Belt motors in a robot's wrist hang through a window in the housing and need a carrier that lets the belt be tightened. Measure from the motor's axis, x along the belt.

- Motor: 60 mm square flange, 6 thick, with a pilot of 50 mm, 3 high, and four M5 screws on a 70 mm circle at 45°. They come from the motor's side and reach 6 mm past its flange.
- Housing: a flat face with M4 threads at x ±22, y ±41.5. The window is open to y ±35.7.
- The belt needs about 4 mm of adjustment along x.
- Belt pull is 150 N at most.
- A cover limits the room to y ±49, and a pulley the thickness to 12 mm. Behind one of the two motors, on the side away from its belt, the cover's room ends in an arc of radius 49 mm, centred 13.5 mm behind the motor's axis.

Build 80 a year, two for each robot.

The carrier bridges a 71 mm window, and all its features run straight through, so a flat plate will do. It is laser-cut from 6061-T6, 68 x 93 x 6.35 mm, and tapped in a jig.

The 93 mm width gives 10.8 mm of bearing on each side of the window and stays 2.5 mm inside the cover's straight sides. The thickness gives the M5 screws their full 6 mm of thread without letting them stand out on the belt's side.

Four slots, 8.5 x 4.5 mm, lie along the belt. An M4 screw can move 4.5 mm in them, so the motor slides back to tighten the belt and forward to slip it on. At the cover's round end the plate's corners decide whether it can use all of that: at 8 mm they would touch the cover 1.6 mm back from mid-travel, and at the full 2.25 mm they would run 0.2 mm into it. All four corners are therefore rounded to 12 mm, which leaves 0.9 mm there, and 2.5 mm of metal outside the slots. The tightened screws hold by friction: at 2 kN each and 0.15, 1,200 N against 150.

The 50.6 mm bore takes the motor's pilot with 0.3 mm of play all round.

The part in CadQuery (millimetres):

```python
"""Motor plate."""

import cadquery as cq

CLEAR = {4: 4.5}


def corners(x, y, centre=(0, 0)):
    return [(centre[0] + i * x, centre[1] + j * y) for i, j in ((1, 1), (-1, 1), (-1, -1), (1, -1))]


# AC servo motor
SERVO_BOLT_R = 35
SERVO_SCREW = 5
SERVO_PILOT_D = 50

PLATE, PLATE_SLOTS = (68, 93, 6.35), corners(22, 41.5)

plate = (
    cq.Workplane("XY")
    .box(*PLATE, centered=(True, True, False))
    .edges("|Z")
    .fillet(12)  # its corners clear the cover's round end over the whole travel
    .faces(">Z")
    .workplane(origin=(0, 0, 0))
    .hole(SERVO_PILOT_D + 0.6)
    .pushPoints(PLATE_SLOTS)
    .slot2D(8.5, CLEAR[4])
    .cutThruAll()
    # Threads are plain at their major diameter
    .polarArray(SERVO_BOLT_R, 45, 360, 4)
    .hole(SERVO_SCREW)
)

result = plate
```
